A spraying drone needs a tank for 10 litres of crop chemicals, slung under its body; 300 are made a year. From the craft's centre, four posts hang at 104 mm to each side and 100 mm fore and aft. They hold the tank through soft bushes that fit openings 12 mm wide, and their length will be made to suit. The body plate is 22 mm above the tank's shoulders. Over the tank's roof the leg sockets under it start 60 mm to each side and reach down to 14 mm above the shoulders, and their screw heads, from 64 mm to each side, to 12 mm. Beside the posts their blocks start 120 mm to each side and reach below the shoulders. Folded arms, 30 mm wide, hang at 60 degrees to the cross axis, about 175 mm from the centre. The filler neck has a 45 mm spigot and a 64 mm weld flange, and must lie at least 240 mm ahead of the centre, clear of the body; the outlet neck has a 25 mm spigot and a 50 mm weld flange, and an air vent needs a 12 mm hole. A pump hangs below by four 8 mm inserts, 10 mm long, at 30 mm to each side, 72 and 118 mm aft. The craft flies nose down.

At 300 a year a hollow body this size suits rotational moulding, in HDPE for the chemicals, with 3 mm walls. It holds about 10.8 litres, so the full load leaves some air.

The belly is 184 mm wide and tapers at both ends to pass between the folded arms; wings at the sides win back volume. The lugs for the posts are 15 mm thick, five walls, so that powder flows into them. Each is a fork with a 12 mm slot open to the outside.

The sump stands 30 mm ahead of the centre, near the front of the flat floor. Ahead of that the underside rises by 74 mm in 174, about 23 degrees, so liquid still runs to the sump when the nose is down. A spout carries the filler 256 mm forward. Round the neck it is 76 mm wide, so its top, with edges rounded by 6 mm, is flat over 64 mm and takes the whole weld flange. At 69 mm it would be flat over only 57 mm: the flange would overhang by 3.5 mm at the front and sides, and only 6 mm of its 9.5 mm weld face would lie on the flat there. Where it meets the belly the spout narrows to 69 mm, as the belly's end is flat over only 78 mm, and a 76 mm root with its 3 mm blends would need 82. The pump's inserts go into blind bosses 11 mm deep, with the wall closed round them, so no screw pierces the floor.

CAD program (build123d, mm):

```python
"""Tank. The origin is on the craft's centre line, level with the tank's shoulders; z is up and forward is -y."""

import functools
import math
from build123d import *

UP = (Align.CENTER, Align.CENTER, Align.MIN)
SIDES = (1, -1)
TANK_WALL = 3
TANK_R = 8
BLEND = 3
WING_BLEND = 5
TANK_HALF, TANK_FLOOR, CROWN, CROWN_HALF = 92, -152, 17, 44
TANK_END, CORNER_Y = 220, 123  # as long ahead of the centre as behind it, and tapered between the folded arms: 10.8 litres, 8 per cent over its rating
NOSE_Z, CHIN_Z, KEEL_FRONT, BILGE_Y, BILGE_Z, BILGE_BACK_Z = -78, -85, -46, -20, -125, -146
WING_HALF, WING_Y, WING_TOP, WING_FRONT_Z, WING_ROOT_Z, WING_BACK_Z = 124, 79, -2, -50, -78, -108
SPOUT_Y, SPOUT_D, SPOUT_TOP, SPOUT_LIP_Z, SPOUT_ROOT_Z, SPOUT_R = -256, 76, 13, 0, -38, 6  # round the neck its top is flat over 64, for the weld flange
SPOUT_ROOT_W = 69  # narrower at the belly, so that the blend stays on the belly's flat end
NECK_SPIGOT = 45
SUMP_Y, SUMP_D, SUMP_Z = -30, 64, -160
OUTLET_SPIGOT = 25
POST_X, POST_Y, LUG_TOP, LUG_END, LUG_R = 104, 100, 2, 117, 6
LUG_T = LUG_PRONG = 5 * TANK_WALL  # room for the powder to flow
LUG_SLOT = 12
POSTS = [(x * POST_X, y * POST_Y) for y in SIDES for x in SIDES]
BREATHER_Y = 175
BREATHER_D = 12
INSERT_D = 8
INSERT_ROOM = 11
PUMP_Y = 110
PUMP_SCREWS = [(side * 30, y) for side in SIDES for y in (-38, 8)]


def outline(corners):
    """A flat shape from corners (x, y) or (x, y, radius)."""
    with BuildSketch() as shape:
        Polygon(*[corner[:2] for corner in corners], align=None)
        for x, y, *radius in corners:
            if radius:
                fillet(shape.vertices().sort_by_distance((x, y, 0))[0], radius[0])
    return shape.sketch


def facet_block(half, length, z0, z1, facets, inset, radius=TANK_R):
    """A block with round edges, cut on both hands by planes through three points."""
    with BuildPart() as block:
        with Locations((0, 0, (z0 + z1) / 2)):
            Box(2 * (half - radius), 2 * (length - radius), z1 - z0 - 2 * radius)
        for a, b, c in facets:
            inward = (Vector(b) - Vector(a)).cross(Vector(c) - Vector(a)).normalized()
            inward *= math.copysign(1, inward.dot(Vector(0, 0, CHIN_Z / 2) - Vector(a)))
            for side in SIDES if abs(inward.X) > 1e-6 else (1,):
                way = Vector(side * inward.X, inward.Y, inward.Z)
                split(bisect_by=Plane(Vector(side * a[0], a[1], a[2]) + way * radius, z_dir=way))
        offset(amount=radius - inset)
    return block.part


INSERTS = [(x, PUMP_Y + y, TANK_FLOOR) for x, y in PUMP_SCREWS]


@functools.cache
def tank_form(inset=0):
    """The tank's outside or, inset by its wall, its room."""
    chin, nose = (TANK_HALF, -CORNER_Y, CHIN_Z), (CROWN_HALF, -TANK_END, NOSE_Z)
    keel, bilge = (CROWN_HALF, KEEL_FRONT, TANK_FLOOR), (TANK_HALF, BILGE_Y, BILGE_Z)
    roof = ((TANK_HALF, 0, 0), (TANK_HALF, 1, 0), (CROWN_HALF, 0, CROWN))
    ends = [((TANK_HALF, way * CORNER_Y, 0), (TANK_HALF, way * CORNER_Y, 1), (CROWN_HALF, way * TANK_END, 0)) for way in SIDES]
    underside = [(nose, keel, (0, -TANK_END, NOSE_Z)), (chin, nose, keel), (chin, keel, bilge), (bilge, keel, (TANK_HALF, CORNER_Y, BILGE_BACK_Z))]
    belly = facet_block(TANK_HALF, TANK_END, TANK_FLOOR, CROWN, [roof, *ends, *underside], inset)
    wings = facet_block(WING_HALF, WING_Y, BILGE_Z + 8, WING_TOP, [((WING_HALF, -WING_Y, WING_FRONT_Z), (TANK_HALF, -WING_Y, WING_ROOT_Z), (WING_HALF, WING_Y, WING_BACK_Z))], inset)
    lugs = facet_block(LUG_END, POST_Y + LUG_SLOT / 2 + LUG_PRONG, LUG_TOP - LUG_T, LUG_TOP, [], inset, LUG_R)
    with BuildPart() as spout:
        with BuildSketch(Plane.XY.offset(SPOUT_TOP - inset)) as plan:
            SlotCenterPoint((0, -TANK_END), (0, SPOUT_Y), SPOUT_ROOT_W - 2 * inset)
            with Locations(Location((0, SPOUT_Y), 90)):  # turned, so that the circle's seam lies inside the slot
                Circle(SPOUT_D / 2 - inset)
            fillet(plan.vertices().sort_by(Axis.Y)[:2], TANK_R + inset)  # the waist behind the neck
        extrude(amount=3 * SPOUT_ROOT_Z)
        way = Vector(0, SPOUT_LIP_Z - SPOUT_ROOT_Z, -TANK_END - SPOUT_Y + SPOUT_D / 2).normalized()
        split(bisect_by=Plane(Vector(0, -TANK_END, SPOUT_ROOT_Z) + way * inset, z_dir=way))
        fillet([edge for face in spout.faces().filter_by(GeomType.PLANE) if abs(face.normal_at().Z) > 0.5 for edge in face.edges()], SPOUT_R - inset)
        split(bisect_by=Plane.XZ.offset(TANK_END - 2 * TANK_R))
    with BuildPart() as sump:
        with Locations((0, SUMP_Y, SUMP_Z + inset)):
            Cylinder(SUMP_D / 2 - inset, 35, align=UP)
        fillet(sump.edges().sort_by(Axis.Z)[0], SPOUT_R - inset)
    with BuildPart() as form:
        add(belly)
        for body, blend in ((wings, WING_BLEND), (lugs, BLEND), (spout.part, BLEND), (sump.part, BLEND)):
            add(body)
            fillet(form.edges(Select.NEW), blend + inset)
        with BuildSketch():
            with Locations(*[(x + math.copysign(LUG_T, x), y) for x, y in POSTS]):
                SlotCenterToCenter(2 * LUG_T, LUG_SLOT + 2 * inset)
        extrude(amount=2 * LUG_T, both=True, mode=Mode.SUBTRACT)
        if inset:
            fillet(form.edges(Select.NEW), inset / 2)  # the melt fills out the corners
        with BuildSketch(Plane.XZ):  # the wall grows round a pin for each insert
            add(outline([(0, -1), (INSERT_D / 2 + inset, -1), (INSERT_D / 2 + inset, INSERT_ROOM + inset, *[inset] * (inset > 0)), (0, INSERT_ROOM + inset)]))
        boss = revolve(mode=Mode.PRIVATE)
        with Locations(*INSERTS):
            add(boss, mode=Mode.SUBTRACT)
        if inset:
            fillet(form.edges(Select.NEW), inset / 2)
    return form.part


TANK_HOLES = [((0, SPOUT_Y, SPOUT_TOP), -1, NECK_SPIGOT), ((0, SUMP_Y, SUMP_Z), 1, OUTLET_SPIGOT), ((0, BREATHER_Y, CROWN), -1, BREATHER_D)]  # where, which way in, diameter

with BuildPart() as tank:  # rotomoulded at this yearly number, with spin-welded necks
    add(tank_form())
    add(tank_form(TANK_WALL), mode=Mode.SUBTRACT)
    for at, _, d in TANK_HOLES:
        with Locations(at):
            Cylinder(d / 2, 2 * TANK_WALL + 2, mode=Mode.SUBTRACT)

result = tank.part
```
